Three of these idle between a sun and a ring in a hub gear, six to a machine and 1,200 a year. Module 0.7, pressure angle 20 degrees. The sun has 12 teeth with a profile shift of +0.3; the ring has 132. The planets turn on fixed pins 25.2 from the sun's axis, at about 400 rpm. Each runs on a drawn-cup needle bearing, 12 outside and 8 wide, between two steel shims whose faces are 10 apart. At peak the sun pushes each planet's teeth with 436 N and the ring takes the same on the opposite flank, in both directions of travel. The gears run in grease, sealed from the weather. The machine is over its weight target, so spare what you can.

The centre distance gives 60 teeth, and the sun's +0.3 shift asks for -0.3 here, so the outside is 43.0 mm. The face is 9.8 wide, which leaves 0.1 to each shim.

Contact with the small sun decides the steel. At 436 N the pressure is roughly 1,200 MPa, which would pit a merely tempered gear. I hob it from 16MnCr5 and case-harden it to 60 HRC, 0.25 deep. The core stays tough for teeth that are bent both ways.

Hardening distorts the bore, and a thin needle cup takes the shape of its seat, so the bore is ground to 11.98 afterwards.

Six 8 mm holes on a radius of 12.5 save about 23 g, a quarter of the gear. They leave 2.5 mm round the bearing and 3.4 mm under the teeth.

The part in CadQuery (millimetres):

```python
"""Planet, drawn about its own axis, z; the faces of the two shims stand at z = 39 and 49."""

import math
import cadquery as cq

PRESS = 0.02


def sin(angle):
    return math.sin(math.radians(angle))


def cos(angle):
    return math.cos(math.radians(angle))


def polar(radius, angle):
    return radius * cos(angle), radius * sin(angle)


GEAR_MODULE = 0.7
PLANET_TEETH = 60
GEAR_SHIFT = 0.3
BACKLASH = 0.05
GEAR_FROM, GEAR_TO = 39, 49
PLANET_D = GEAR_MODULE * (PLANET_TEETH + 2 - 2 * GEAR_SHIFT)


def involute(teeth, shift, backlash, low, high, count):
    """Points of a tooth's flank between two radii, as (radius, degrees from the tooth's middle)."""
    pitch = GEAR_MODULE * teeth / 2
    base = pitch * cos(20)

    def roll(r):
        a = math.acos(min(base / r, 1))
        return math.tan(a) - a

    half = (GEAR_MODULE * (math.pi / 2 + 2 * shift * sin(20) / cos(20)) - backlash) / (2 * pitch) + roll(pitch)
    radii = [low + (high - low) * k / (count - 1) for k in range(count)]
    return [(r, math.degrees(half - roll(r))) for r in radii]


def tooth_gaps(teeth, shift):
    """The gaps between the teeth of a spur gear that has a tooth on x."""
    pitch = GEAR_MODULE * teeth / 2
    flank = involute(teeth, shift, BACKLASH, pitch + GEAR_MODULE * (shift - 1.25), pitch + GEAR_MODULE * (shift + 1.1), 5)
    one, other = [polar(r, a) for r, a in flank], [polar(r, 360 / teeth - a) for r, a in flank]
    gap = (
        cq.Workplane("XY")
        .workplane(offset=GEAR_FROM)
        .moveTo(*one[0])
        .lineTo(*one[1])
        .spline(one[2:], includeCurrent=True)
        .threePointArc(polar(flank[-1][0], 180 / teeth), other[-1])
        .spline(other[-2:0:-1], includeCurrent=True)
        .lineTo(*other[0])
        .close()
        .extrude(GEAR_TO - GEAR_FROM)
        .val()
    )
    return cq.Workplane("XY").polarArray(0, 0, 360, teeth).eachpoint(lambda loc: gap.moved(loc))


planet = (
    cq.Workplane("XY", origin=(0, 0, GEAR_FROM + 0.1))
    .circle(PLANET_D / 2)
    .circle((12 - PRESS) / 2)  # bore for a needle bearing HK0808
    .extrude(GEAR_TO - GEAR_FROM - 0.2)
    .faces("|Z")
    .edges()
    .chamfer(0.3)
)
holes = (
    cq.Workplane("XY", origin=(0, 0, GEAR_FROM - 1))
    .polarArray(12.5, 0, 360, 6)
    .circle(8 / 2)
    .extrude(GEAR_TO - GEAR_FROM + 1)
)

result = planet.cut(tooth_gaps(PLANET_TEETH, -GEAR_SHIFT)).cut(holes)
```
